This piece joins a prosthetic hand to the wearer's socket and houses a controller. Heights in mm from its inner end.

- Socket: bore Ø47, 15 deep, rim outside Ø53; four radial M3 screws at 4.5, at 45° and every 90°.
- Clamp rings grip it from outside: lip bore Ø39.8 from 17.1 to 18.4, then bore Ø43.2.
- The turning hub's spigot, Ø30.9, ends at 15. It may sink 0.5 and then lands on a 0.5 washer, which needs a seat.
- Wave spring Ø31.6/36.6, 450 N, stands at 19.1. The rings' stop pin lies from 20 up. The hub's own pin, Ø1.5 at radius 20, ends at 20.3 and sinks with the hub to 19.8. Nothing may touch either from below.
- Controller and tray brim, Ø40, hang below a face at 13 on three M2 studs at radius 17.5 (30°, 150°, 270°). The tray, Ø28.3, passes upward.
- Lid Ø43.7 x 2, flush at 0.

Load: 300 N pull, 33 mm off axis. Dry use; 1,500 a year.

Nearly every surface is round about one axis, so I turn it from 6061 tube and cut bore and rib in one chucking, which keeps the hub true to the clamp rings. The cross holes are drilled and tapped in a jig, and the piece is anodised.

A Ø53 flange, 2 mm thick, stops on the socket's rim. Above it a Ø39.4 neck and a Ø43.2 rib, 1.2 mm high, give the rings their hold. The pull bends the neck with 300 × 0.033 = 10 N m. On its 3,700 mm³ section that is under 3 MPa, so the neighbours set the sizes, not strength.

The controller's bay is Ø40.6, which leaves 3.2 mm of wall: six turns for each M3 screw. Its roof at 13 mm takes the M2 threads. The bore narrows to Ø28.6 between 13 and 14 mm. That ledge carries the washer on which the spigot lands, so a hard push along the arm doesn't flatten the spring. The hub's pin comes down to 19.8 mm when the hub sinks, and a rib as high as that could stop it before the spigot lands. So the rib's top lies at 19.6 mm: that leaves the pin 0.2 mm, and the wave spring a seat 0.5 mm deep.

The part in CadQuery (millimetres):

```python
"""Socket cylinder."""

import cadquery as cq

LEAD_IN = 0.3  # chamfer on the rib's lower edge
SOCKET_D, SOCKET_H = 47, 15
SOCKET_HOLE_Z = 4.5
RING_D = 53
RING_Z = 17
NECK_D, RIB_D, RIB_Z, SOCKET_TOP = 39.4, 43.2, 18.4, 19.6  # the half rings grip the rib; its top stays 0.2 under the hub's pin when the hub sinks
FLANGE_Z = (22.7, 26.1)
SPIGOT_D = 31
HUB_BORE = 28.6
SHOULDER_Z = 14  # after 0.5 of overtravel a push along the arm, or the press that closes the wrist, lands here
WASHER_T = 0.5
WAVE_H = 2.6
WAVE_SEAT_D = 37.2
WAVE_Z = FLANGE_Z[0] - 2 * WASHER_T - WAVE_H
BAY_D, BAY_Z, LID_D, LID_T = 40.6, 13, 44, 2  # room for the controller
CONTROLLER_HOLE_R = 17.5


def turned(*points, origin=(0, 0, 0)):
    """A profile (diameter, z), revolved about z."""
    profile = cq.Workplane("XZ", origin=origin).polyline([(d / 2, z) for d, z in points]).close()
    return profile.revolve(360, (0, 0, 0), (0, 1, 0))


COARSE = {1.6: 0.35, 2: 0.4, 2.5: 0.45, 3: 0.5, 4: 0.7}


def tapped(at, d, depth):
    """A blind thread, its core drilled two pitches deeper."""
    core, core_depth = d - COARSE[d], depth + 2 * COARSE[d]
    return turned((0, 0), (d, 0), (d, depth), (core, depth), (core, core_depth), (0, core_depth + 0.3 * core), origin=at)


SOCKET_OUTSIDE = [(SOCKET_D - 1, 0), (SOCKET_D, 0.5), (SOCKET_D, SOCKET_H), (RING_D - 0.6, SOCKET_H), (RING_D, SOCKET_H + 0.3), (RING_D, RING_Z - 0.3), (RING_D - 0.6, RING_Z),
                  (NECK_D, RING_Z), (NECK_D, RIB_Z), (RIB_D - 2 * LEAD_IN, RIB_Z), (RIB_D, RIB_Z + LEAD_IN), (RIB_D, SOCKET_TOP - 0.1), (RIB_D - 0.2, SOCKET_TOP)]
SOCKET_INSIDE = [(WAVE_SEAT_D, SOCKET_TOP), (WAVE_SEAT_D, WAVE_Z), (SPIGOT_D + 0.6, WAVE_Z), (SPIGOT_D, WAVE_Z - 0.3), (SPIGOT_D, SHOULDER_Z), (HUB_BORE, SHOULDER_Z), (HUB_BORE, BAY_Z),
                 (BAY_D, BAY_Z), (BAY_D, LID_T), (LID_D, LID_T), (LID_D, 0)]

socket = turned(*SOCKET_OUTSIDE, *SOCKET_INSIDE)

socket_hole = cq.Workplane("YZ", origin=(SOCKET_D / 2, 0, SOCKET_HOLE_Z)).circle(3 / 2).extrude(-4)
for angle in range(45, 360, 90):
    socket = socket.cut(socket_hole.rotate((0, 0, 0), (0, 0, 1), angle))

controller_hole = tapped((CONTROLLER_HOLE_R, 0, BAY_Z), 2, 3.7)
for angle in (30, 150, 270):
    socket = socket.cut(controller_hole.rotate((0, 0, 0), (0, 0, 1), angle))

result = socket
```
